Between the socket and the knee of a prosthetic leg, this part sits on a dome of 25 mm radius, whose centre is the datum, and locks onto an inverted pyramid, 16 mm square at its top 33.9 mm up and with 14° flanks, by four M8 set screws at 90°. It must tilt 7° each way, and it carries the socket on a face at 37.4 mm, where four M6 screws on a 36 mm square reach 10.5 mm in; the socket's neck is 68 mm across. Behind the dome two lugs, 6 to 16 mm either side of the middle, rise to 16.4 mm round a pin 21.5 mm back, and at full bend a damper rod climbs rearward from that pin at 38°; the load is 1,470 N with 169 N m fore and aft, in salt water too, for 1,000 legs a year.

Turning suits a part that is round but for its holes, a notch and two grooves. 7075 carries the load at a third of steel's weight, and hard anodising protects the seat from wear and salt.

The bell is 65 mm across, inside the socket's neck. A spherical ring between 12.8 and 16 mm radius rests on the dome. The M8 holes are inclined 14°, square to the pyramid's flanks, so tightening the screws draws that ring down. The M6 holes have 12 mm of thread for screws that reach 10.5 mm.

The crank and rod decide the rest. From 7.5 mm behind the centre the skirt is cut away up to the seat, with a 45° bevel for the rod at full bend. With the socket level, the bevel clears the rod's 12 mm thick eye by 1.3 mm, but beyond 2° of backward tilt the two touch, and at 7° they would overlap by 2.5 mm. The socket's neck is closer still: level, it passes the damper's housing by 0.3 mm at full bend, and half a degree of backward tilt closes that gap. Any leg set back from level must therefore have a flexion stop that ends the bend at 112.5° instead of 135°, which leaves over 1 mm at 7°. The stop's designer is asked for it: a wedge to take the flat stop's place, with its face turned 22.5° about the knee axis. The bevel suits both stops. At 7° of tilt the seat's plane comes within 0.3 mm of the lugs, so two grooves 1.2 mm deep give them room.

The model, in build123d:

```python
"""Socket receiver."""

import math
from collections import namedtuple
from build123d import *

SIDES = (-1, 1)
QUARTERS = (0, 90, 180, 270)
DOWN = (0, 0, -1)
BACK = (1, 0, 0)
PITCH = {2: 0.4, 3: 0.5, 4: 0.7, 5: 0.8, 6: 1, 8: 1.25}
DRILL_POINT = 0.3  # length of a drill's point, in diameters
Bore = namedtuple("Bore", "at along d depth tap thread pitch sink flat fine slope", defaults=(0, 0, 0, 0, False, False, 45))


def tapped(at, along, size, thread, depth=0, pitch=0, flat=False):
    pitch = pitch or PITCH[size]
    return Bore(at, along, round(size - pitch + 0.01, 1), depth or thread + 2 * pitch, size, thread, pitch, flat=flat)


DOME_R = 25
DOME_FLAT_R = 10
PYRAMID_TOP = 16
PYRAMID_H = 11
PYRAMID_LAND = 1.5
FLANK = 14
PYRAMID_Z = math.sqrt(DOME_R**2 - DOME_FLAT_R**2)
PYRAMID_NECK = PYRAMID_TOP / 2 - (PYRAMID_H - PYRAMID_LAND) * math.tan(math.radians(FLANK))
RECEIVER_BORE_R = 12.8
SEAT_R = 16
SEAT_Z = math.sqrt(DOME_R**2 - SEAT_R**2)
ALIGN_SCREW_L = 14
ALIGN_TIP_H = 6.4
ALIGN_TIP = Vector(PYRAMID_NECK + ALIGN_TIP_H * math.tan(math.radians(FLANK)), 0, PYRAMID_Z + ALIGN_TIP_H)
ALIGN_WAY = Vector(BACK).rotate(Axis.Y, FLANK)
ALIGN_SEATS = [Plane((ALIGN_TIP + ALIGN_WAY * ALIGN_SCREW_L).rotate(Axis.Z, a), z_dir=ALIGN_WAY.rotate(Axis.Z, a)) for a in QUARTERS]
SOCKET_Z = 48
PLATE_PITCH = 36  # standard four-hole socket adapter, M6
PLATE_SPOTS = [(i * PLATE_PITCH / 2, j * PLATE_PITCH / 2) for i in SIDES for j in SIDES]
CRANK = Vector(21.5, 0, 18)  # so high that its dead centre lies beyond full bend
LUG_R = 9
CRANK_TOP = CRANK.Z + LUG_R
KNEE_DOME_Z = CRANK_TOP + 6.5 - PYRAMID_Z  # the dome stands over the crank, inside the receiver's skirt
BELL_R, BELL_TOP, BELL_WAIST, BELL_BAND, BELL_HOLLOW = 32.5, SOCKET_Z - KNEE_DOME_Z, (27.5, 16.5), (31, 4), 20.5  # the socket's receiver
SKIRT_Z, SKIRT_R, SKIRT_BORE_R = 18 - KNEE_DOME_Z, 21, 20
NOTCH_X, NOTCH_BEVEL_X = 7.5, 25  # the skirt is open behind for the crank, and bevelled for the rod at full bend
LUG_WAY_Y, LUG_WAY_W, LUG_WAY_DEPTH = 13.5, 12.7, 1.2  # a groove over each of the crank's lugs keeps the whole tilt
BELL_HOLES = [tapped((x, y, BELL_TOP), DOWN, 6, 12, 13.6) for x, y in PLATE_SPOTS]
BELL_ALIGN_HOLES = [tapped(seat.offset(11).origin, -seat.z_dir, 8, 24.5, 25.5) for seat in ALIGN_SEATS]


def outline(points, plane=Plane.XY):
    """A face through corners (u, v); a third number rounds that corner."""
    with BuildSketch(plane) as sketch:
        Polygon(*[p[:2] for p in points], align=None)
        for u, v, r in (p for p in points if len(p) > 2):
            fillet(sketch.vertices().sort_by_distance((u, v, 0))[0], r)
    return sketch.sketch


def bored(h):
    """What a hole takes out."""
    r, mouth = h.d / 2, max(h.d, h.tap) / 2
    wall = [(h.sink / 2, 0), (mouth, (h.sink / 2 - mouth) / math.tan(math.radians(h.slope)))] if h.sink else [(mouth, 0)]
    wall += [(mouth, h.thread), (r, h.thread)] if h.tap else []
    place = Plane(h.at, z_dir=h.along)
    section = outline([(0, 0), *wall, (r, h.depth), (0, h.depth + (0 if h.flat else DRILL_POINT * h.d))], Plane(h.at, place.x_dir, -place.y_dir))
    return revolve(section, Axis(h.at, h.along), mode=Mode.PRIVATE)


def drill(*holes):
    for h in holes:
        add(bored(h), mode=Mode.SUBTRACT)


band_r, lip = BELL_BAND[0], BELL_TOP - BELL_BAND[1]
throat = PYRAMID_Z + PYRAMID_H
with BuildPart() as p:
    with BuildSketch(Plane.XZ):
        with BuildLine():
            bell = ThreePointArc((SKIRT_R, SKIRT_Z), BELL_WAIST, (BELL_R, lip))
            Polyline(bell @ 1, (band_r, lip + 0.5), (band_r, BELL_TOP), (BELL_HOLLOW, BELL_TOP), (BELL_HOLLOW, throat), (RECEIVER_BORE_R, throat),
                     (RECEIVER_BORE_R, SEAT_Z), (SKIRT_BORE_R, SEAT_Z), (SKIRT_BORE_R, SKIRT_Z), bell @ 0)
        make_face()
    revolve(axis=Axis.Z)
    Sphere(DOME_R, mode=Mode.SUBTRACT)
    notch = [(NOTCH_X, 0), (NOTCH_X, SEAT_Z), (NOTCH_BEVEL_X, SEAT_Z), (BELL_R, SEAT_Z + BELL_R - NOTCH_BEVEL_X), (BELL_R, 0)]
    extrude(outline(notch, Plane.XZ), BELL_R, both=True, mode=Mode.SUBTRACT)
    with BuildSketch(Plane.XY.offset(SEAT_Z)):
        for s in SIDES:
            SlotCenterPoint((BELL_R, s * LUG_WAY_Y), (CRANK.X, s * LUG_WAY_Y), LUG_WAY_W)
    extrude(amount=LUG_WAY_DEPTH, mode=Mode.SUBTRACT)
    drill(*BELL_ALIGN_HOLES, *BELL_HOLES)

result = p.part
```
